Behind the hull wall of a tracked robot, this member anchors the wheel that tensions one track. Sizes are in mm: x forward, y outward, z up from the hull's datum.

Requirements:
- Hold three 24.9 mm pins along y at (x, z) = (490, 300), (585, 300) and (600, 342). They enter through a 3 mm wall, whose inner face is at y 337, and end at y 307.
- The pin at x 600 takes up to 8.3 kN rearward at y 362. The other two guide a slide at y 396. Each takes up to 3.7 kN up or down, and 7.3 kN along y, one inward and one outward.
- Join the underside of a frame tube at z 365 and the edge of a 6 mm bulkhead at x 594 to 600, which ends at y 307.
- Room: x 440 to 665, z 228 to 365.
- Weldable to stainless steel, and fit for fire heat.
- 120 a year.

A pin loaded outside the wall needs two supports set apart, so a closed tube beats a thick bar. I use 304 rectangular tube, 30 × 100 × 3 mm, sawn square to 200 mm and drilled 25 mm through both walls at each pin.

Its 100 mm height reaches from z 265 to the frame tube at 365, where it is welded, and takes all three pins in one piece.

The worst pin pulls 8.3 kN at y 362. The hull wall and the tube's outer wall act together around y 337, with the inner wall 28.5 mm behind. The outer pair carries 8.3 × 53.5 / 28.5 = 15.6 kN, or 104 MPa on 6 × 25 mm. The inner wall carries 7.3 kN, or 97 MPa on 3 × 25 mm. At the guide pins, with 3.7 kN at y 396, it carries 3.7 × 59 / 28.5 = 7.7 kN, or 102 MPa. All stay well below the 205 MPa yield of cold 304. At 600 °C, though, 304 keeps only about half of that, some 100 MPa, and the full pull and the guide pins go just past it. So the tube as drawn is not fit for fire heat: its walls must be 6 mm thick instead of 3, welded up from plate if no such tube is to be had. The outer pair is then 9 mm thick and 25.5 mm from the inner wall, and carries 8.3 × 52 / 25.5 = 16.9 kN, or 75 MPa. The inner wall carries at most 3.7 × 60.5 / 25.5 = 8.8 kN, at the guide pins, or 59 MPa. Loads along y go through the welds round the pins.

CAD program (build123d, mm):

```python
"""Idler rail. x and z are the hull's; y = 0 is the tube's middle, which lies at y 322 in the hull."""

from build123d import *

TUBE = 30
TUBE_WALL = 3
PIN_SEAT = 25
IDLER_RAIL = (460, 660, 265, 365)
IDLER_Z = 300
SLIDE_STUD_X = (490, 585)
TENSION_X = 600
TENSION_UP = 42


def discs(d, *places):
    with BuildSketch() as sketch:
        with Locations(*places):
            Circle(d / 2)
    return sketch.sketch


def box_section(w, h, wall=TUBE_WALL):
    with BuildSketch() as sketch:
        RectangleRounded(w, h, 1.5 * wall)
        RectangleRounded(w - 2 * wall, h - 2 * wall, 0.5 * wall, mode=Mode.SUBTRACT)
    return sketch.sketch


CUT = Mode.SUBTRACT
IDLER_PINS = [*((x, IDLER_Z) for x in SLIDE_STUD_X), (TENSION_X, IDLER_Z + TENSION_UP)]
size = IDLER_RAIL
pins = IDLER_PINS

x0, x1, z0, z1 = size
with BuildPart() as tube:
    extrude(Plane.YZ.offset(x0) * Pos(0, (z0 + z1) / 2) * box_section(TUBE, z1 - z0), x1 - x0)
    extrude(Plane.XZ * discs(PIN_SEAT, *pins), TUBE, both=True, mode=CUT)

result = tube.part
```
